The backbone of a robot's brush head: everything else on the head is fixed to it.

Datum: its middle and its axis.
- Ends: 10 mm arms that hold the brush, inner faces 1,224 mm apart, each on two M5 screws 10 mm above and below the axis. They cover the beam's ends; the left one comes off by hand once its screws are out.
- Rear: two carrying blocks at ±138 mm, M5 at ±18 along and ±10 in height from each centre; handles on M5 at ±212 and ±332, 10 below the axis. Blocks must be adjustable sideways.
- Top: a cover on M5 at ±120, ±360 and ±595.
- Underside: a rubber wiper along the full length, with a 6 mm neck and a 10.4 mm head, replaced on site by hand.
- In front, the bristles come within 15 mm of the axis.
- Each end carries 50 N and should sag by less than 1 mm.
- Always wet. 200 a year.

So many parts fixed along one bar, some adjustable and one sliding, ask for slots, and a stock slotted profile has them already. I choose the 20 x 40 mm size with 6 mm slots, standing on edge. Two slots at the front and two at the rear lie 10 mm above and below the axis, where the blocks and handles need them. The top slot takes the cover's nuts. The wiper's head slides into the bottom one from the left end, once the arm there is off, so it is changed without glue or clamps.

At 20 mm deep, the beam leaves 5 mm to the bristles. Its second moment is near 50,000 mm⁴. With 50 N at 474 mm from a block, the end sags by 50 × 474³ / (3 × 70,000 × 50,000) = 0.5 mm. Bending between the blocks adds 0.4 mm at most.

The only work is to saw it to 1,224 mm and tap its two screw ports M5, 14 mm deep, at each end.

CAD program (build123d, mm):

```python
"""Beam. Here its axis runs along z, and its top faces +y."""

from build123d import *

SIDES = (-1, 1)  # the two ways from the middle
PITCH = {3: 0.5, 4: 0.7, 5: 0.8, 6: 1, 8: 1.25}  # ISO 261 coarse threads
BEAM_T, BEAM_H, BEAM_HALF, BEAM_SLOT = 20, 40, 612, 10  # 20 x 40 profile, slot 6
HIGH = (Align.CENTER, Align.CENTER, Align.MAX)
CUT = Mode.SUBTRACT


def outline(points, radii=0, plane=Plane.XY):
    """A polygon with one radius, or a radius for each corner."""
    radii = radii if isinstance(radii, list) else [radii] * len(points)
    with BuildSketch() as sketch:
        with BuildLine():
            Polyline(*points, close=True)
        make_face()
        for point, radius in zip(points, radii):
            if radius:
                fillet(sketch.vertices().sort_by_distance((*point, 0))[0], radius)
    face = sketch.face()
    return plane * (face if face.normal_at().Z > 0 else -face)


def tap_drill(d, pitch=None):
    return round(d - (pitch or PITCH[d]), 1)


def at(x, y, z, way=(0, 0, 1)):
    """A place whose z axis points the given way."""
    return Location(Plane((x, y, z), x_dir=(0, 1, 0) if abs(way[0]) > 0.5 else (1, 0, 0), z_dir=way))


def beam_section():
    """20 x 40 slotted profile with two screw ports."""
    slot = [(3.1, 0), (3.1, -1.8), (5.5, -1.8), (5.5, -3.4), (2.8, -6.1)]
    mouths = [Location((0, k * BEAM_H / 2), 90 - k * 90) for k in SIDES]
    mouths += [Location((i * BEAM_T / 2, k * BEAM_SLOT), -i * 90) for i in SIDES for k in SIDES]
    with BuildSketch() as sketch:
        RectangleRounded(BEAM_T, BEAM_H, 1.5)
        with Locations(*mouths):
            add(outline(slot + [(-x, y) for x, y in slot[::-1]]), mode=CUT)
        add(outline([(-8, -2.6), (-5.6, -2.6), (-2.2, -6), (2.2, -6), (5.6, -2.6), (8, -2.6), (8, 2.6), (5.6, 2.6), (2.2, 6), (-2.2, 6), (-5.6, 2.6), (-8, 2.6)]), mode=CUT)
        with GridLocations(1, 2 * BEAM_SLOT, 1, 2):
            Circle(tap_drill(5) / 2, mode=CUT)
    return sketch.sketch


BEAM_TAP = 14

with BuildPart() as part:
    extrude(beam_section(), BEAM_HALF, both=True)
    with Locations(*[at(0, k * BEAM_SLOT, s * BEAM_HALF, (0, 0, s)) for s in SIDES for k in SIDES]):
        Cylinder(5 / 2, BEAM_TAP, align=HIGH, mode=CUT)

result = part.part
```
